In a cross cylinder the rod stands still between two sliding shoes and the barrel moves along it by ±250 mm, pushing the tail of a forging manipulator sideways. Three rods a year are wanted. From the rod's middle:
- The shoes' seats face each other 3,419 mm apart. Each has a socket bored 120 mm and 255 mm deep, and a hole for one M64 bolt along the axis.
- An arm 200 mm thick, also bored 120 mm, is welded to each socket's inner end. The two arms hold a stay bar 275 mm below the rod. The barrel rides on this bar too, and the bar takes the moment of the barrel's eye, 300 mm above the rod, off rod and glands.
- The piston is centred 400 mm to the left and bored 119.72 mm. It has a 40 mm cross hole 42 mm to the right of its own middle.
- Bronze glands with seals for a 120 mm rod run on both sides of the piston and are pushed on over the ends.
- Thrust: 643 kN, 704 kN at peak, always as a push against one shoe.

The rod pushes one shoe against its wall, over up to 2,110 mm from piston to shoe. At 120 mm diameter it would buckle at π² × 210,000 × 10.1 × 10⁶ / 2,110² = 4.7 MN, more than six times the peak.

It is one bar of 42CrMo4, sawn with an allowance, faced square at both ends to 3,419 mm, induction-hardened, ground to 119.8 mm and polished. Seals and glands run on it in dirty surroundings, and a hard surface resists scoring.

The piston is shrunk on with 0.08 mm and pinned. The cross hole lies 358 mm left of the middle, 0.04 mm under 40 so that the pin sits tight. It takes the most from the section, and still leaves about 6,600 mm², or 107 MPa at the peak.

Each end has an M64 thread 106 mm deep for the shoe's bolt. A cone 2 mm deep and 3.4 mm long at both ends lets the seals ride on without being cut.

The part in CadQuery (millimetres):

```python
"""Slew rod. z runs to the right from its middle."""

import cadquery as cq

PITCH = {4: 0.7, 8: 1.25, 12: 1.75, 16: 2, 20: 2.5, 22: 1.5, 24: 3, 33: 2, 36: 4, 48: 5, 60: 2, 64: 6, 110: 6, 210: 4}
RUN = 0.2  # about H9/d9 at this size, taken off the rod
DOWEL_FIT = 0.04
SEAL_LEAD = (2, 3.4)  # the depth and length of the 30 degree cone that a seal rides over
WEAR_PLATE = (100, 200, 20)
WALL_IN = 1900
THRUST_PLAY = 1
SLEW_AT, SLEW_X = cq.Vector(3040, 840), -400
SLEW_ROD_D = 120
SLEW_PIN_D = 40
SLEW_PIN_AT = 42
SLIDER = cq.Vector(-700, SLEW_AT.x, 1140)
EYE_RISE = SLIDER.z - SLEW_AT.y
SHOE_PLATES = (-105, EYE_RISE)
SHOE = (260, EYE_RISE - SHOE_PLATES[0] + WEAR_PLATE[0], 55)
SHOE_BACK = (240, 410, 90)
SLEW_WAY = (2720, 440, 20)
SHIM_T = 5
SHOE_X = WALL_IN - SHIM_T - SLEW_WAY[2] - THRUST_PLAY / 2 - WEAR_PLATE[2]
SLEW_ROD_L = 2 * (SHOE_X - SHOE[2] - SHOE_BACK[2])


def tapped(body, end, d, depth):
    """A blind thread in the middle of an end face."""
    body = body.faces(end).workplane().hole(d, depth)
    return body.faces(end).workplane().hole(d - PITCH[d], depth + 3 * PITCH[d])


def turned(*profile):
    """A body of revolution about z from its corners (radius, z)."""
    return cq.Workplane("XZ").polyline(profile).close().revolve(360, (0, 0, 0), (0, 1, 0))


def shaft(d, length, lead):
    """With a lead-in at each end."""
    r, half = d / 2, length / 2
    return turned((0, -half), (r - lead[0], -half), (r, lead[1] - half), (r, half - lead[1]), (r - lead[0], half), (0, half))


rod = shaft(SLEW_ROD_D - RUN, SLEW_ROD_L, SEAL_LEAD)
for end in (">Z", "<Z"):
    rod = tapped(rod, end, 64, 106)

pin_hole = (
    cq.Workplane("YZ", origin=(0, 0, SLEW_X + SLEW_PIN_AT))
    .circle((SLEW_PIN_D - DOWEL_FIT) / 2)
    .extrude(SLEW_ROD_D, both=True)
)

result = rod.cut(pin_hole)
```
